Between a servo motor's aluminium housing and its plastic rear cap, water jets must be kept from the encoder, and from the screw holes into the encoder's room. Seen from the motor's axis, the cap's rim is 2 mm wide and follows a 60 mm square whose flats are 37.2 mm wide, with corners scooped to a 7 mm radius between walls that lean 10 degrees; four M3 screws at (26.5, -15.5), repeated each quarter turn, pass through 7.2 mm bosses with 5.3 mm feet, which stop the cap 0.8 mm from the housing. On the flat at x = 30 the rim is open from y = 6.8 to 15.8 for the encoder's lead; there the lead's rubber grommet, 5 mm long in a seat 5 mm deep, stands on the gasket instead. The joint warms to about 95 °C, and 100,000 motors are built a year.

A flat joint with a fixed gap needs only a flat ring. It is cut from 1 mm NBR sheet on a steel-rule die, which costs little and wears slowly in rubber.

The cap's feet close the gap to 0.8 mm, so the sheet is squeezed by a fifth however hard the screws are driven. Under the lead's grommet this doesn't hold: gasket and grommet, 6 mm of rubber together, share the 0.2 mm, which is about 3%, and that only at the two ends of the opening, where the seat has a narrow shoulder. Over the 7.4 mm between them the lead's channel lies open above the grommet, and no face of the cap backs it. The cap and the lead also squeeze the grommet from the sides and so swell it against the gasket, but no stop fixes by how much. So the ring alone doesn't surely keep a jet out here: a bead of neutral-cure silicone sealant must be laid on it before the grommet is set down, and run just past both ends of the opening. These 9 mm are the joint's weak spot, and a water-jet test must be aimed at them. The ring follows the rim and stays 0.1 mm inside its outer edge.

The screws stand partly inside the rim, so the ring widens there into eyes of 7.8 mm round holes of 5.3. The feet pass through these holes and locate the gasket while the cap goes on. On the inner side 1.25 mm of rubber remains, of which the boss presses 0.95 mm, and that strip keeps water in a screw hole from reaching the encoder. On the outer side only 0.75 mm is left, the narrowest place to handle.

The model, in CadQuery:

```python
"""Cap gasket."""

import math
import cadquery as cq

SIDE = 60  # across the flats of housing and cap
HALF = SIDE / 2
BAND = 37.2  # width of each flat, between the scooped corners
SCOOP_R, SCOOP_LEAN, LOBE_R = 7, 10, 1  # a corner scoop, the lean of its walls, the edge beside it
CASE_SCREW_OUT, CASE_SCREW_ASIDE = 26.5, 15.5  # the cap's screws stand in the lobes, like a pinwheel
GASKET_T = 1
CAP_FOOT_D = 5.3
CAP_WALL = 2
CAP_BOSS_D = 7.2


def polar(r, degrees):
    return r * math.cos(math.radians(degrees)), r * math.sin(math.radians(degrees))


def turned(point, degrees):
    return polar(math.hypot(*point), math.degrees(math.atan2(point[1], point[0])) + degrees)


CAP_SCREWS = [turned((CASE_SCREW_OUT, -CASE_SCREW_ASIDE), 90 * k) for k in range(4)]


def lobed(height, inset=0.0, edge=LOBE_R):
    """A plate of the motor's outline: a square with four scooped corners, drawn in by inset."""
    c, s = polar(1, SCOOP_LEAN)
    flat, wall = HALF - inset, BAND / 2 * c + HALF * s - inset
    lobe, root = (wall - flat * s) / c, wall / (c + s)
    points = [turned(p, 90 * k) for k in range(4) for p in ((flat, lobe), (root, root), (lobe, flat))]
    return (
        cq.Workplane("XY")
        .polyline(points)
        .close()
        .extrude(height)
        .edges("|Z exc (>X or <X or >Y or <Y)")
        .fillet(SCOOP_R + inset)
        .edges("|Z and (>X or <X or >Y or <Y)")
        .fillet(edge)
    )


bosses = cq.Workplane("XY").pushPoints(CAP_SCREWS).circle(CAP_BOSS_D / 2 + 0.3).extrude(GASKET_T)
holes = cq.Workplane("XY").pushPoints(CAP_SCREWS).circle(CAP_FOOT_D / 2).extrude(GASKET_T)

gasket = (
    lobed(GASKET_T, 0.1)
    .cut(lobed(GASKET_T, CAP_WALL))
    .union(bosses)
    .intersect(lobed(GASKET_T, 0.1))
    .cut(holes)
)

result = gasket
```
